At the front of each track of a robot, two idlers ride on a sprung rocker, which is built on a pair of these plates. Datum: the rocker's pivot.
- Pivot tube: 44 mm outside.
- Idler hubs, 56 mm outside: 197 mm forward and 45 up; 112 forward and 81 down.
- Damper pin, 10 mm: 68.6 forward and 65 up. The damper pushes with up to 1,260 N.
- The two plates' inner faces are 44 mm apart. They swing between frame plates whose inner faces are 60 mm apart.
- The track's lugs come within 47 mm of the upper idler's axis and 52 mm of the lower one's.
- Track pull: up to 5.2 kN on both idlers, shared by two plates.
- 400 a year, outdoors.

The frame plates leave 8 mm on each side of the rocker. A 6 mm plate uses that and keeps 2 mm free for swinging. It is laser cut from S355, and tubes and hubs are welded into holes 0.3 mm over their size.

The outline is a band round four circles: 36 mm in radius at both idlers, 29 at the pivot and 13 at the damper's pin. At the idlers this leaves a rim of almost 8 mm for the weld, and 11 mm to the nearest lugs.

The middle does little work, so a 64 mm hole lightens it. About 29 mm of plate remains between it and the nearest other hole. Even if that strip alone carried the plate's 2.6 kN, the direct stress would be only 2,600 / (29 × 6) = 15 MPa.

The pin's hole is 9.97 mm, for a press fit. It is reamed through both plates after welding, because two separately cut holes would not line up.

The part in CadQuery (millimetres):

```python
"""Rocker plate.

x runs to the robot's rear and y up; the origin lies on the floor under the hull's front wall, so the pivot is at (222, 175).
"""

from math import acos, atan2, copysign, cos, degrees, dist, radians, sin
import cadquery as cq

BELT_T = 10
TREAD_H = 14
BELT_Z = BELT_T + TREAD_H
UPPER = (25, 220)
LOWER_D = 140
LOWER = (110, BELT_Z + LOWER_D / 2)
PIVOT = (222, 175)
PLATE_T = 6
HUB_D = 56
PIN_HOLE = 9.97
SHOCK_L, TOP_PIN, ROCKER_LEAN = 115, (268, 250), 5
ROCKER_EAR = (TOP_PIN[0] - SHOCK_L * cos(radians(ROCKER_LEAN)), TOP_PIN[1] - SHOCK_L * sin(radians(ROCKER_LEAN)))


def polar(r, angle, centre=(0, 0)):
    return centre[0] + r * cos(radians(angle)), centre[1] + r * sin(radians(angle))


def wraps(circles):
    """For circles (x, y, r) in anticlockwise order: the outward angles at which a band meets and leaves each.
    A circle with a negative radius presses on the band from outside."""
    out = [degrees(atan2(b[1] - a[1], b[0] - a[0]) - acos((a[2] - b[2]) / dist(a[:2], b[:2])))
           for a, b in zip(circles, [*circles[1:], circles[0]])]
    return [(out[i - 1], out[i - 1] + (out[i] - out[i - 1]) % copysign(360, c[2])) for i, c in enumerate(circles)]


def band(circles):
    """The outline of a band drawn round circles."""
    arcs = [[polar(c[2], t, c) for t in (a, (a + b) / 2, b)] for c, (a, b) in zip(circles, wraps(circles))]
    outline = cq.Workplane("XY").moveTo(*arcs[-1][2])
    for start, middle, end in arcs:
        outline = outline.lineTo(*start).threePointArc(middle, end)
    return outline.close()


plate = (
    band([(*LOWER, 36), (*PIVOT, 29), (*ROCKER_EAR, 13), (*UPPER, 36)])
    .pushPoints([UPPER, LOWER]).circle(HUB_D / 2 + 0.15)
    .pushPoints([PIVOT]).circle(22.15)
    .pushPoints([(122, 182)]).circle(32)
    .pushPoints([ROCKER_EAR]).circle(PIN_HOLE / 2)
    .extrude(PLATE_T)
)

result = plate
```
